This hub takes a holding brake's torque, up to 14 N m, from the friction disc to a motor shaft. The disc must slide on it by 0.4 mm, with no more than 1° of play.

Distances are from the shaft's 26 mm shoulder, which the hub is pressed against. The shaft seat is 22.03 mm in diameter and 16 mm long, with a key 6 × 6 × 14 mm from 1 to 15 mm, standing 2.5 mm proud. The disc lies from 9 to 14 mm and has a 30.1 mm square hole with 3 mm corner radii. The brake's magnet body begins at 19 mm. Ten thousand hubs a year, running dry among brake dust.

A square with a keyed bore has the same section all the way through, so it can be pressed from powder and sintered, with no milling or broaching. Only the bore is reamed to size for the press fit. A 0.5 mm lead-in at the end that goes on first starts it straight.

The outside is 30 mm square with 3 mm corners. With 0.05 mm on each side, the disc can turn about half a degree in all.

The keyway points at a corner of the square. Its top lies 13.8 mm from the axis. Toward a flat, only 15 − 13.8 = 1.2 mm of metal would remain; toward the corner there is at least 3 mm.

The hub is 16 mm long and fills its seat, so the disc stays fully on it through its travel. If the press fit gave no help, the key would see 14 / 0.011 = 1,270 N, about 64 MPa on its straight flank.

CAD program (FreeCAD, mm):

```python
"""Brake hub."""

import FreeCAD as App
import Part
from FreeCAD import Vector

LEAD_IN = 0.5
KEY_W = 6
SQUARE = 30
SQUARE_R = 3
BRAKE_HUB_L = 16
BRAKE_HUB_ID = 22
HUB_KEYWAY_H = 2.8


def brake_hub_bore(d):
    """A bore with a 6 mm keyway to DIN 6885, which points at a corner of the square."""
    width = KEY_W + 0.05
    bore = Part.makeCylinder(d / 2, BRAKE_HUB_L)
    keyway = Part.makeBox(width, BRAKE_HUB_ID / 2 + HUB_KEYWAY_H, BRAKE_HUB_L, Vector(-width / 2, 0, 0))
    return bore.fuse(keyway).removeSplitter()


hub = Part.makeBox(SQUARE, SQUARE, BRAKE_HUB_L, Vector(-SQUARE / 2, -SQUARE / 2, 0))
hub = hub.makeFillet(SQUARE_R, [e for e in hub.Edges if e.BoundBox.ZLength > BRAKE_HUB_L / 2])
hub.rotate(Vector(0, 0, 0), Vector(0, 0, 1), 45)
hub = hub.cut(brake_hub_bore(BRAKE_HUB_ID))
hub = hub.cut(Part.makeCone(BRAKE_HUB_ID / 2 + LEAD_IN, BRAKE_HUB_ID / 2 - LEAD_IN, 2 * LEAD_IN))

result = hub.removeSplitter()
Part.show(result)
```
